Inside a trombone's bell section, this piece joins two tubes in line and carries the air between them without a sudden step. The rear tube is 17 mm outside; its end face is the datum. A sliding tube of 15 mm bore runs inside it and stops 0.75 mm short of that face. The front tube, 15 mm outside and 14 mm inside, ends 9.5 mm ahead of the datum. A brace foot 18 mm long, shaped to an 18.2 mm cylinder, sits on the outside, centred 4.75 mm ahead, and brings in up to 20 N from the bell. 4,000 a year are needed, for damp breath inside and sweaty hands outside.

The two bores differ by 1 mm, so the 9.5 mm between the tubes becomes a cone from 14 to 15 mm. It meets the sliding tube's bore at the same size.

At each end of the cone is a 7 mm socket: 17.1 mm for the rear tube and 15.1 mm for the front one, both with 0.1 mm for solder. The cone's ends form shoulders that set how far the tubes go in. Even the smaller joint has about 330 mm² of solder for the 20 N.

The outside is a plain 18.1 mm cylinder, 23.5 mm long, so the whole brace foot lies on it, with 0.1 mm on the diameter for solder. That leaves 0.5 mm of wall over the rear tube.

It is turned from C360 hollow bar: outside, rear socket and cone in one chucking, then the front socket.

The model, in CadQuery:

```python
"""Small bell ferrule. z runs forward from its rear end; the datum, the rear tube's end face, lies at z = 7."""

import cadquery as cq

SOLDER = 0.1  # play of a soldered socket, on the diameter
EDGE, FINE_EDGE = 0.3, 0.2  # rounding radii of turned ends, and of thin walls
NECK_D, NECK_WALL = 15, 0.5
FERRULE_L = 23.5
CONE_L = 9.5  # leads the front tube's bore up to the sliding tube's
SMALL_D = 16
LEG_WALL = 0.5
FIXED_WALL = 0.5
BELL_FERRULE_WALL = 0.55


def fixed_d(leg_d):
    return leg_d + 2 * FIXED_WALL


FERRULE_SEAT = (FERRULE_L - CONE_L) / 2

d, rear, front = fixed_d(SMALL_D) + 2 * BELL_FERRULE_WALL, fixed_d(SMALL_D) + SOLDER, NECK_D + SOLDER
ferrule = (
    cq.Workplane("XZ")
    .polyline([
        (rear / 2, 0), (d / 2, 0), (d / 2, FERRULE_L), (front / 2, FERRULE_L), (front / 2, FERRULE_SEAT + CONE_L),
        (NECK_D / 2 - NECK_WALL, FERRULE_SEAT + CONE_L), (SMALL_D / 2 - LEG_WALL, FERRULE_SEAT), (rear / 2, FERRULE_SEAT),
    ])
    .close()
    .revolve(360, (0, 0, 0), (0, 1, 0))
)
ferrule = ferrule.faces("<Z").edges(cq.selectors.RadiusNthSelector(-1)).fillet(FINE_EDGE)
ferrule = ferrule.faces(">Z").edges(cq.selectors.RadiusNthSelector(-1)).fillet(2 * EDGE)

result = ferrule
```
